Dust on the raceways would soon spoil a small ball guide. This part closes one end of its carriage and wipes both tracks as it travels at up to 250 mm/s, in grease. Datums are the carriage's mid-plane and the height of the ball rows.

Each track face stands 15 mm aside, with a groove for 3 mm balls centred 14.75 mm aside; behind the groove a slot 1.5 mm wide runs on to 17.55 mm. The part lies on a plastic cap 29 mm wide, which has two posts 4.4 mm across and 0.8 high, 4 mm each side of the middle. A steel plate 28 x 7 mm is screwed down on the posts. The bed's floor lies 5 mm below the datum. At the carriage's front end a round steel neck, screwed into the carriage after the seal is on, lies 4 mm above the datum at its lowest point. Past the rear end of the travel stands a fixed block, its underside also 4 mm above the datum. When the carriage meets its bumper the seal is 3 mm short of this block, and the bumper gives by under 2 mm at full speed. 2,000 a year.

The wiping edge must follow a round groove, stay soft and resist grease. Nitrile sheet does that, and since the shape is flat, a steel-rule die cuts it whole.

The sheet is 1 mm thick. The plate stops on the posts at 0.8 mm, so the rubber is squeezed by a fifth once the screws are snug. Holes of 4.6 mm pass the posts freely.

The body is 29 x 7.4 mm, which as cut keeps 1.3 mm from the floor and 0.3 mm from the neck above. Rubber keeps its volume, though: the squeeze takes 0.2 x 7 = 1.4 mm² out of the section under the plate and spreads each long edge by about 0.7 mm. That leaves 0.6 mm at the floor, and at the front end the upper edge rests on the neck. The two travel together, so nothing rubs there in use; the edge is greased before the neck is screwed in. At the rear end the spread edge stands 3.7 + 0.7 = 4.4 mm above the datum, 0.4 mm too high to pass under the fixed block. The bumper keeps them 3 - 2 = 1 mm apart; with a worn or missing bumper the block would catch the edge. On each side a rounded tongue reaches into the groove. Its half-height is 1.7 mm against the ball's 1.5, so as cut it would press about 0.2 mm into both flanks, where the balls run. The squeeze spreads the short ends too, in their middle by about three quarters of the long edges' 0.7 mm, and so pushes each tongue some 0.5 mm deeper. On the lines where the balls touch, 50° from the groove's root, that adds 0.5 x cos 50° = 0.3 mm and makes the press about 0.5 mm. Drag and wear at that press are still to be tried on a carriage; if they are too high, the die must cut both ends, tongues included, 0.5 mm shorter. The narrow slot behind the groove is not wiped. Fine dust can lie there, away from the ball contact.

The part in FreeCAD (millimetres):

```python
"""End seal."""

import FreeCAD as App
import Part
from FreeCAD import Vector

BALL_D = 3
ROW_X = 14.75
CAP_H = 7.4
CAP_R = 0.6
CAP_SCREW_X = 4
SEAL_T = 1
POST_D = 4.4
SEAL_HOLE_D, SEAL_GRIP = POST_D + 0.2, 0.2  # as cut, the lips press this far into the track's flanks
SKATE_W = 29


def both_sides(half):
    """A whole outline from its right half, listed from the bottom up."""
    return half + [(-x, *rest) for x, *rest in reversed(half)]


def rounded_outline(corners):
    """A face from square corners (x, y, radius), listed anticlockwise."""
    points = [Vector(x, y, 0) for x, y, _ in corners]
    starts, ends, arcs = [], [], []
    for i, (_, _, radius) in enumerate(corners):
        point = points[i]
        before = (points[i - 1] - point).normalize()
        after = (points[(i + 1) % len(points)] - point).normalize()
        start, end = point + before * radius, point + after * radius
        arc = None
        if radius:
            inward = before + after
            centre = point + inward * radius
            middle = centre - inward.normalize() * radius
            arc = Part.Arc(start, middle, end).toShape()
        starts.append(start)
        ends.append(end)
        arcs.append(arc)

    edges = []
    for i, arc in enumerate(arcs):
        edges.append(Part.LineSegment(ends[i - 1], starts[i]).toShape())
        if arc:
            edges.append(arc)
    return Part.Face(Part.Wire(edges))


def seal_outline():
    """A lip on each side wipes both flanks of the track."""
    lip = BALL_D / 2 + SEAL_GRIP
    low = [(SKATE_W / 2, -CAP_H / 2, CAP_R), (SKATE_W / 2, -lip, 0), (ROW_X + lip, -lip, lip - 0.05)]
    return both_sides(low + [(x, -z, r) for x, z, r in reversed(low)])


seal = rounded_outline(seal_outline()).extrude(Vector(0, 0, SEAL_T))
for x in (-CAP_SCREW_X, CAP_SCREW_X):
    seal = seal.cut(Part.makeCylinder(SEAL_HOLE_D / 2, SEAL_T, Vector(x, 0, 0)))

result = seal
Part.show(result)
```
